- Closes the front of a controller's case on a robot and lets its heat out.
- The case stands upright. Its open rim is 124 mm wide and 100 mm high, with corners of 4 mm radius.
- The rim has pilot holes for 2.9 mm tapping screws in its corners, on a rectangle of 116 x 92 mm about the centre.
- Three motor drivers inside give off some 5 W. Fingers must stay out.
- Greenhouse air, no direct spray.
- It comes off for service with a screwdriver.
- Two a year.

For two a year I want no tool, and a flat plate with slots sinters well in PA12. It doesn't rust or conduct if it drops onto the board while someone is working.

It matches the rim, 124 x 100 mm with 4 mm corners, and is 3 mm thick. Four 3.4 mm holes on the 116 x 92 mm rectangle let the 2.9 mm screws through with a little play for shrinkage.

Nine slots let out the heat. Each is 50 mm long and 3 mm wide, too narrow for a finger, and together they open about 13 cm². They lean at 60 degrees, so warm air can leave at the top of each while cooler air enters lower down. At 9 mm pitch the ribs between them are nearly 5 mm wide, which keeps the middle stiff. The slots would let a jet of water in, so this lid isn't for a place that gets hosed.

CAD program (FreeCAD, mm):

```python
"""Controller lid."""

import FreeCAD as App
import Part
from FreeCAD import Vector


def grid(a, b):
    return [(i * a / 2, j * b / 2) for i in (-1, 1) for j in (-1, 1)]


CLEAR = {2: 2.4, 2.9: 3.4, 3: 3.4, 3.5: 3.5, 4: 4.5, 5: 5.5, 6: 6.6}
LID = 3
CASE_SIZE = (124, 100, 38)


def slab(length, width, z0, z1, radius):
    box = Part.makeBox(length, width, z1 - z0, Vector(-length / 2, -width / 2, z0))
    corners = [e for e in box.Edges if e.BoundBox.ZLength > (z1 - z0) / 2]
    return box.makeFillet(radius, corners)


def slot(length, width, height):
    """A slot along x, centred on the origin, with its overall length."""
    r = width / 2
    x = length / 2 - r
    wire = Part.Wire([
        Part.LineSegment(Vector(-x, -r, 0), Vector(x, -r, 0)).toShape(),
        Part.Arc(Vector(x, -r, 0), Vector(x + r, 0, 0), Vector(x, r, 0)).toShape(),
        Part.LineSegment(Vector(x, r, 0), Vector(-x, r, 0)).toShape(),
        Part.Arc(Vector(-x, r, 0), Vector(-x - r, 0, 0), Vector(-x, -r, 0)).toShape(),
    ])
    return Part.Face(wire).extrude(Vector(0, 0, height))


lid = slab(*CASE_SIZE[:2], 0, LID, 4)

vent = slot(50, 3, LID).rotated(Vector(0, 0, 0), Vector(0, 0, 1), 60)
vents = [vent.translated(Vector(9 * i, 0, 0)) for i in range(-4, 5)]

holes = [
    Part.makeCylinder(CLEAR[2.9] / 2, LID, Vector(x, y, 0))
    for x, y in grid(CASE_SIZE[0] - 8, CASE_SIZE[1] - 8)
]

result = lid.cut(vents + holes)
Part.show(result)
```
